A conveyor's tail pulley is moved to tension the belt. Each end of its fixed axle needs a carrier inside the side rail, 120 a year, and one pattern should fit both sides.

Datum is the axle's centre with the belt taut, s toward the head. The rail's web is outside the carrier and begins at s = 0; inside the rail there is 51 above the axle and 71 below, but at s = 145 a guard bolt's weld nut hangs over the carrier's edge and leaves 41 above the axle. The axle butts on the carrier's inner face, 8 from the sliding face, and takes an M8 countersunk screw from outside. A guide block sits outside, 8 above the axle, with two M6 screws at s = 86 and 101. A nip guard sits inside, 23 below, with two M5 screws at s = 85 and 115. The carrier moves 30 away from the head and 120 toward it; a fixed cross tie stands at s = 288, and its flat leg reaches back to s = 262, 45 above the axle. The belt pulls each axle end with 1,200 N, and the rod that resists it is 20 outside the sliding face.

Rod and axle act 28 apart and twist the carrier with 1,200 × 0.028 = 34 N m, so it wants length along the rail. The tie limits that: with 120 of travel, an end at s = 160 stops at 280, 8 short of it. I start at s = −20, which makes it 180 long; fully out, 130 of that still bear on the web.

It is a flat S235 plate, 8 thick and 76 high, cut by laser and then drilled and tapped. The top edge stays 38 from the axle, so it passes 3 under the weld nut and 7 under the tie's flat leg.

Turned over for the other side, the plate would have its threads at the wrong height. I therefore repeat both pairs above and below the axle: four M6 at ±8 and four M5 at ±23. Half stay empty, and there is no left or right.

The countersink is 18.5 across, so the M8 head lies 0.3 under the sliding face and can't scrape the web. That face stays free of paint.

The model, in FreeCAD:

```python
"""Slider. Carries the tail axle inside the tail rail; z points outward from its sliding face. It is tapped for block and nip guard both ways up, and fits either side."""

import FreeCAD as App
import Part
from FreeCAD import Vector

NEAR, FAR = -1, 1
SIDES = (NEAR, FAR)
SLIDER_SPAN, SLIDER_H, SLIDER_T = (-20, 160), 76, 8
SLIDER_SINK = 0.3  # the axle's screw lies under the sliding face
BLOCK_SCREWS = (86, 101)
ROD_RISE = 8
NIP_DROP = 23
NIP_SCREWS = (85, 115)
CLEAR = {4: 4.5, 5: 5.5, 6: 6.6, 8: 9, 10: 11, 12: 13.5}
SUNK_HEAD = {5: (11.2, 3), 6: (13.44, 4), 8: (17.92, 5)}  # ISO 10642: head and key
SLIDER_TAPS = [(side * NIP_DROP, s) for side in SIDES for s in NIP_SCREWS]
BLOCK_TAPS = [(side * ROD_RISE, s) for side in SIDES for s in BLOCK_SCREWS]


def hole(x, y, radius):
    return Part.makeCylinder(radius, SLIDER_T, Vector(x, y, -SLIDER_T))


slider = Part.makeBox(
    SLIDER_H,
    SLIDER_SPAN[1] - SLIDER_SPAN[0],
    SLIDER_T,
    Vector(-SLIDER_H / 2, SLIDER_SPAN[0], -SLIDER_T),
)
corners = [e for e in slider.Edges if e.BoundBox.ZLength > SLIDER_T / 2]
slider = slider.makeFillet(8, corners)

holes = [hole(x, y, 6 / 2) for x, y in BLOCK_TAPS]
holes += [hole(x, y, 5 / 2) for x, y in SLIDER_TAPS]
slider = slider.cut(holes)

# 90 degree countersink: as deep as it widens
hole_r = CLEAR[8] / 2
sink_r = SUNK_HEAD[8][0] / 2 + SLIDER_SINK
sink_depth = sink_r - hole_r
slider = slider.cut(hole(0, 0, hole_r))
slider = slider.cut(Part.makeCone(hole_r, sink_r, sink_depth, Vector(0, 0, -sink_depth)))

result = slider
Part.show(result)
```
